Small driving wheel for a servo's coreless motor. All positions are measured back from the end of the motor shaft.

The shaft is plain steel, 0.70 mm across, with no flat or knurl. The motor's front bush ends at 2.05 mm. The shaft has some end float, inward 0.10 mm before its rear end meets the motor's cap, and this part should limit how far it can slide inward. The mating gear has 34 teeth, module 0.2, 20°, shifted −0.45, 7.1 mm over the tips, and its teeth, thinned by 0.07 mm for backlash, cover 0 to 1.0 mm. Centres are 4.3 mm, never below 4.25 mm. Once fitted, the part has to pass through a 2.7 mm opening along with the motor.

It carries 0.15 mN·m at stall and runs at up to 74,000 rpm. The press must be gentle enough for so fine a shaft. 100,000 a year.

At module 0.2, centres of 4.3 mm leave 9 teeth beside the gear's 34. So few teeth would be undercut at their roots, so I shift the profile by +0.45, which nearly removes it and makes the teeth 0.38 mm thick at the pitch circle. Over the tips it is 2.35 mm, which passes the opening with 0.17 mm to spare all round.

PA6 is moulded to shape and stretches over a plain shaft. The bore is 0.66 mm, 0.04 mm tight, and 0.37 mm of wall is left under the tooth roots. Only the outer 1.2 mm grips fully, right under the mesh. The inner 0.8 mm opens as a cone to 0.8 mm across, which guides the shaft in and shortens the press.

The wheel is 2.0 mm long, though the gear needs only 1.0 mm. Its rear face thus stands 0.05 mm from the motor's bush, and stops the shaft's inward float there. A wheel of 1.9 mm would stand 0.15 mm from the bush, which is 0.05 mm too far: the shaft would meet the cap first, after 0.10 mm. The motor's maker must press the wheel on before the cap is fitted, with the shaft's rear end on an anvil. Against a fitted cap, the press would first push the shaft in by 0.10 mm, and the 1.95 mm left in front of the bush is too short for the wheel.

CAD program (CadQuery, mm):

```python
"""Pinion. The bore grips the plain shaft under the mesh only, which keeps the press to about 10 N.
Z = 0 is the rear face, toward the motor; the front face, at z = 2.0, is flush with the shaft's end."""

from math import acos, cos, hypot, pi, radians, sin, tan
import cadquery as cq

MODULE = 0.2
PRESSURE_ANGLE = 20
SHIFT = 0.45
ROOT_R = 0.05
PINION_TEETH, GEAR_TEETH, TIP_CLEARANCE = 9, 34, 0.05
PINION_D, PINION_W = 2.35, 2.0  # long enough to meet the motor's bush before the shaft meets the cap
PINION_MOUTH_D, PINION_MOUTH_L = 0.8, 0.8  # its bore tapers out to this
GEAR_D = 7.1
CENTRES = MODULE * (PINION_TEETH + GEAR_TEETH) / 2
PINION_BITE = 0.04
SHAFT_D = 0.7


def spur(teeth, shift, tip_d, mate_d, width):
    """Involute teeth, the first on +X. The roots clear the tips of the mating wheel."""
    pressure, pitch_r = radians(PRESSURE_ANGLE), MODULE * teeth / 2
    base_r, root_r, tip_r = pitch_r * cos(pressure), CENTRES - mate_d / 2 - TIP_CLEARANCE, tip_d / 2
    thickness = MODULE * (pi / 2 + 2 * shift * tan(pressure))

    def polar(radius, angle):
        return radius * cos(angle), radius * sin(angle)

    def flank(radius, side, turn):
        """A point on the tooth's side: involute outside the base circle, radial inside it."""
        roll = acos(min(base_r / radius, 1))
        angle = thickness / (2 * pitch_r) + tan(pressure) - pressure - tan(roll) + roll
        return polar(radius, turn + side * angle)

    radii = [base_r + (tip_r - base_r) * (k / 5) ** 1.5 for k in range(6)]
    pitch = 2 * pi / teeth
    outline = cq.Workplane("XY").moveTo(*flank(root_r, -1, 0))
    for i in range(teeth):
        turn = i * pitch
        outline = (
            outline.lineTo(*flank(base_r, -1, turn))
            .spline([flank(r, -1, turn) for r in radii[1:]], includeCurrent=True)
            .threePointArc(polar(tip_r, turn), flank(tip_r, 1, turn))
            .spline([flank(r, 1, turn) for r in radii[-2::-1]], includeCurrent=True)
            .lineTo(*flank(root_r, 1, turn))
            .threePointArc(polar(root_r, turn + pitch / 2), flank(root_r, -1, turn + pitch))
        )
    return (
        outline.close()
        .extrude(width)
        .edges("|Z")
        .filter(lambda e: hypot(e.Center().x, e.Center().y) < (root_r + base_r) / 2)
        .fillet(ROOT_R)
    )


bore = SHAFT_D - PINION_BITE
bore_cut = (
    cq.Workplane("XZ")
    .polyline([
        (0, 0),
        (PINION_MOUTH_D / 2, 0),
        (bore / 2, PINION_MOUTH_L),
        (bore / 2, PINION_W),
        (0, PINION_W),
    ])
    .close()
    .revolve(360, (0, 0), (0, 1))
)

result = spur(PINION_TEETH, SHIFT, PINION_D, GEAR_D, PINION_W).cut(bore_cut)
```
